- Purpose: outer facing for the right side of a welding clamp's head. It shows the arm's opening angle, 0 to 135° in 15° steps, and seats the head's screws.
- Datum: shaft axis on the head's flat side; x forward, z up, in mm.
- Head face available: front edge x 34, top z 67, bottom z −49. The rear edge is x −78 down to z 7.5, then slopes to x −115.5 at z −28 and drops straight. Corners: R18 at the top, R12 at the lower front, R15 in the rear bend where the slope starts. Below z −49 the housing steps out, 7.3 off this face.
- A round bearing boss, Ø52, stands 3.9 off the face at the datum.
- Screws: M5 button heads, 9.5 wide and 2.75 high, at −71/38, 26/40 and −108.5/−34.
- An arm swings past just outside the boss, so nothing may stand higher than the boss.
- Zero points straight up; the angle grows toward the rear.
- Weld spatter; 1,000 a year.

Spatter and screw heads both favour steel over a softer facing. S235 sheet of 2.28 mm is laser-cut to the head's outline, with a 52.5 mm hole that clears the boss by 0.25 mm all round.

On the bare sheet a screw head would reach 2.28 + 2.75 = 5.03 mm, well above the 3.9 mm boss. Milled seats 1.2 mm deep bring it down to 3.83 mm and leave 1.08 mm of steel under the head.

Ten V-grooves, 0.6 mm deep, mark the angle from about 33 to 60 mm off the shaft axis. They start outside the boss and end inside the plate's edge, and a 90° engraving point cuts each in one pass. The upper rear corner is sunk by 0.75 mm with a sloping edge. The plate is blackened.

The part in CadQuery (millimetres):

```python
"""Right plate. The brief's datum lies at x 42, y -33.7, z 356; the outer face looks toward -y."""

import cadquery as cq

PIVOT_X, PIVOT_Z = 42, 356
OPENING = 135
TOP_Z = 423
LEDGE_Z = 307
HEAD_FRONT, HEAD_REAR, HEAD_R, CHIN_R, NECK_R = 76, -36, 18, 12, 15
WING_X, WING_Z, NECK_Z = -73.5, 328, 363.5
HEAD_Y = 33.7
BOSS_D = 52
PLATE_SCREWS = [(-29, 394), (68, 396), (-66.5, 322)]
SCREW_HOLE_D = 5.5
PLATE_THICK, PLATE_PLAY, PLATE_SEAT_D, PLATE_SEAT_DEEP = 2.28, 0.25, 10.5, 1.2  # 13 gauge sheet; the seats sink the screw heads below the bosses
CORNER_X, CORNER_Z, CORNER_R, CORNER_DEEP = -12, 376.5, 3.5, 0.75  # the sunk corner
TICK_STEP, TICK_FROM, TICK_TO, TICK_DEEP = 15, 34, 59.5, 0.6  # engraved with a 90 degree point
TICKS = [90 + a for a in range(0, OPENING + 1, TICK_STEP)]


def rounded(corners):
    """A sketch through corners (x, y) or (x, y, radius)."""
    sketch = cq.Sketch().polygon([c[:2] for c in corners + corners[:1]])
    for x, y, r in (c for c in corners if len(c) == 3):
        sketch = sketch.vertices(cq.selectors.NearestToPointSelector((x, y, 0))).fillet(r).reset()
    return sketch


def head_corners(bottom):
    return [(HEAD_FRONT, bottom, CHIN_R), (HEAD_FRONT, TOP_Z, HEAD_R), (HEAD_REAR, TOP_Z, HEAD_R), (HEAD_REAR, NECK_Z, NECK_R), (WING_X, WING_Z), (WING_X, bottom)]


def plate_outline():
    return rounded(head_corners(LEDGE_Z + PLATE_PLAY))


def corner_outline(grow=0):
    """Floor of the side plate's sunk corner; it runs out past the plate's edges."""
    x, z, out = CORNER_X + grow, CORNER_Z - grow, 8
    return rounded([(HEAD_REAR - out, z), (x, z, CORNER_R + grow), (x, TOP_Z + out), (HEAD_REAR - out, TOP_Z + out)])


def tick():
    """One V-groove of the scale, along x."""
    groove = (
        cq.Workplane("YZ", origin=(TICK_FROM, 0, 0))
        .polyline([(-TICK_DEEP, 0), (0, -TICK_DEEP), (TICK_DEEP, 0)])
        .close()
        .extrude(TICK_TO - TICK_FROM)
    )
    for x, way in ((TICK_FROM, 1), (TICK_TO, -1)):
        end = (
            cq.Workplane(cq.Plane((x, 0, 0), (0, way, 0), (way, 0, 0)))
            .polyline([(0, 0), (0, -TICK_DEEP), (TICK_DEEP, 0)])
            .close()
            .revolve(180, (0, 0), (0, 1))
        )
        groove = groove.union(end)
    return groove.val()


face, groove = HEAD_Y + PLATE_THICK, tick()
outer = cq.Workplane("XZ", origin=(0, -face, 0))

# Sunk corner with a 45 degree wall
corner = (
    outer.workplane(offset=-CORNER_DEEP)
    .placeSketch(
        corner_outline(),
        corner_outline(CORNER_DEEP).moved(cq.Location((0, 0, CORNER_DEEP))),
    )
    .loft(ruled=True)
)

# Opening-angle scale
scale = outer.pushPoints(
    [cq.Location((PIVOT_X, PIVOT_Z, 0), (0, 0, 1), angle) for angle in TICKS]
).eachpoint(lambda loc: groove.moved(loc), useLocalCoordinates=True)

plate = (
    outer.placeSketch(plate_outline())
    .extrude(-PLATE_THICK)
    .pushPoints([(PIVOT_X, PIVOT_Z)])
    .hole(BOSS_D + 2 * PLATE_PLAY)
    .pushPoints(PLATE_SCREWS)
    .cboreHole(SCREW_HOLE_D, PLATE_SEAT_D, PLATE_SEAT_DEEP)
    .cut(corner)
    .cut(scale)
)

result = plate
```
